Four screws hold a drone motor down on a nylon seat, with their heads underneath. Their heads would sink into the nylon in time, so put something under them that spreads the force.

Datum is the motor's axis, seen from above.
- Seat: 2.29 mm of nylon, with a round recess 25.9 mm across on its underside.
- Screws: M3 × 8, at radius 8 mm at 45° and 225°, and at radius 9.5 mm at 135° and 315°. They must not go more than 4.5 mm into the motor.
- Three motor leads come down at 180°, about 9.4 mm out. They are already in place when this piece is fitted.
- The motor draws cooling air through 5.5 mm holes at radius 9.4 mm, at 0°, 90° and 270°.
- The turning shaft, 4 mm thick, ends 2.8 mm below the motor.

The motor lifts 11.3 N and runs warm. 400 a year.

Nylon creeps under a screw head, so the heads need a hard, thin plate. Aluminium 6061-T6 also carries some of the screws' heat into the air. The piece is a flat outline with holes, which a laser cuts from sheet in one go. Tumbling takes off burrs that could cut the leads.

The thickness follows from the screws: 8 − 4.5 − 2.29 = 1.21 mm. A thinner plate would let them go too deep.

At 25.5 mm across, the disc drops into the recess with 0.2 mm all round. A 5.6 mm slot runs from the centre out through the edge at 180°, so the plate slips in round leads that are already there. The centre hole is 8.4 mm and clears the shaft by 2.2 mm all round.

Three 4.5 mm holes continue the air holes. They are a little smaller and sit at radius 8.7 mm, which leaves 1.8 mm of metal to the rim.

The model, in CadQuery:

```python
"""Backing plate. It spreads the motor screws' force over the nylon seat, and carries heat from them into the air."""

import math
import cadquery as cq

M3_CLEAR = 3.4
PLUG_SLOT_W = 5.6
CLIP_HOLE_D = 8.4
BACKING_D, BACKING_T = 25.5, 1.21
MOTOR_D = 28
MOTOR_SCREWS = [(r * math.cos(math.radians(a)), r * math.sin(math.radians(a))) for r, a in ((8, 45), (9.5, 135), (8, 225), (9.5, 315))]  # M3 at 16 and 19, the 22-size motor pattern
BASE_VENT_D, BASE_VENT_R, BASE_VENTS = 5.5, 9.4, 4


def seat_openings(depth):
    """Through the motor's seat and its backing plate: screws, and a keyhole for the shaft and the motor's leads."""
    return (
        cq.Workplane("XY")
        .circle(CLIP_HOLE_D / 2)
        .extrude(depth)
        .union(cq.Workplane("XY").center(-MOTOR_D / 4, 0).slot2D(MOTOR_D / 2, PLUG_SLOT_W).extrude(depth))
        .union(cq.Workplane("XY").pushPoints(MOTOR_SCREWS).circle(M3_CLEAR / 2).extrude(depth))
    )


result = (
    cq.Workplane("XY")
    .circle(BACKING_D / 2)
    .extrude(BACKING_T)
    .cut(seat_openings(BACKING_T))
    .cut(cq.Workplane("XY").center(-BACKING_D / 2, 0).rect(BACKING_D, PLUG_SLOT_W).extrude(BACKING_T))
    .cut(
        cq.Workplane("XY")
        .polarArray(BASE_VENT_R - 0.7, -90, 180, BASE_VENTS - 1)
        .circle(BASE_VENT_D / 2 - 0.5)
        .extrude(BACKING_T)
    )
)
```
